A small robot arm of about 27 kg stands on this part. Positions are in mm from its vertical waist axis, x to the front. Below lies a steel seat that reaches from x -120 to 80 and 80 to each side, with M8 threads at x 63 and -100, 63 to each side. Above stands a tube, 150 outside and 130 inside, with five M5 threads on radius 70, at 0, 65 and 130 degrees to either side of the front; it must be centred. Behind it a plastic connector box is held by M4 screws at x -74 and -98, 46 to each side. The shoulder drive can tip the arm with 107 N m. The bar's counter gets wet; 100 are made a year.

The plate has to centre the tube and spread the tipping moment to the seat. I mill it from 6061-T6, 191 x 152 x 12 mm, or 15 mm high with its spigot, in two set-ups. Across the arm the M8 bolts stand 126 mm apart, so 107 N m puts 107 / 0.126 / 2 = 425 N on each, which is little for M8.

A spigot 3 mm high and 0.15 under the tube's bore centres the tube. Its five screws come from below. Their heads sink 6 mm into the underside, so that the plate lies flat on its seat and 6 mm of metal stays above them.

The M8 heads stay outside the tube by 7.6 mm, so the arm can be bolted down fully built. The connector box gets four M4 threads straight in the plate.

Inside the spigot a recess of 114 mm goes down to a floor of 5 mm, which saves 0.28 kg. The corners have 12 mm radii, and the plate is painted, with spigot and M4 threads masked: a coat of 0.07 mm a side would take 0.14 of the spigot's 0.15 mm.

The model, in CadQuery:

```python
"""Foot plate."""

import math
import cadquery as cq

CLEAR = {3: 3.4, 4: 4.5, 5: 5.5, 6: 6.6, 8: 9}
COUNTERBORE = {3: 6, 4: 7.5, 5: 9.5, 6: 11}
LEAD = 0.5  # lead-in chamfer of seats and spigots
WIDE_SLIP = 0.15  # a spigot is this much under its bore


def along(r, angle, about=(0, 0)):
    return about[0] + r * math.cos(math.radians(angle)), about[1] + r * math.sin(math.radians(angle))


FOOT_X, FOOT_HALF, FOOT_T = (-115, 76), 76, 12
FOOT_BOLTS = [(x, y) for x in (63, -100) for y in (-63, 63)]
BASE_D = 150
BASE_BORE = 130
BASE_SCREWS = [along((BASE_D + BASE_BORE) / 4, a) for a in (-130, -65, 0, 65, 130)]
BOX_SCREWS = [(x, y) for x in (-74, -98) for y in (-46, 46)]

foot = (
    cq.Workplane("XY")
    .center(sum(FOOT_X) / 2, 0)
    .rect(FOOT_X[1] - FOOT_X[0], 2 * FOOT_HALF)
    .extrude(FOOT_T)
    .edges("|Z")
    .fillet(12)
)

# A pilot for the base's bore, with a lead-in at its tip
foot = (
    foot.faces(">Z")
    .workplane(origin=(0, 0, 0))
    .circle((BASE_BORE - WIDE_SLIP) / 2)
    .extrude(3)
    .faces(">Z")
    .edges()
    .chamfer(LEAD)
)
foot = foot.faces(">Z").workplane(origin=(0, 0, 0)).hole(BASE_BORE - 16, FOOT_T + 3 - 5)

# Screw holes, from the underside
foot = (
    foot.faces("<Z")
    .workplane(origin=(0, 0, 0))
    .pushPoints(FOOT_BOLTS)
    .hole(CLEAR[8])
    .pushPoints(BASE_SCREWS)
    .cboreHole(CLEAR[5], COUNTERBORE[5], 6)
    .pushPoints(BOX_SCREWS)
    .hole(4)
)

result = foot
```
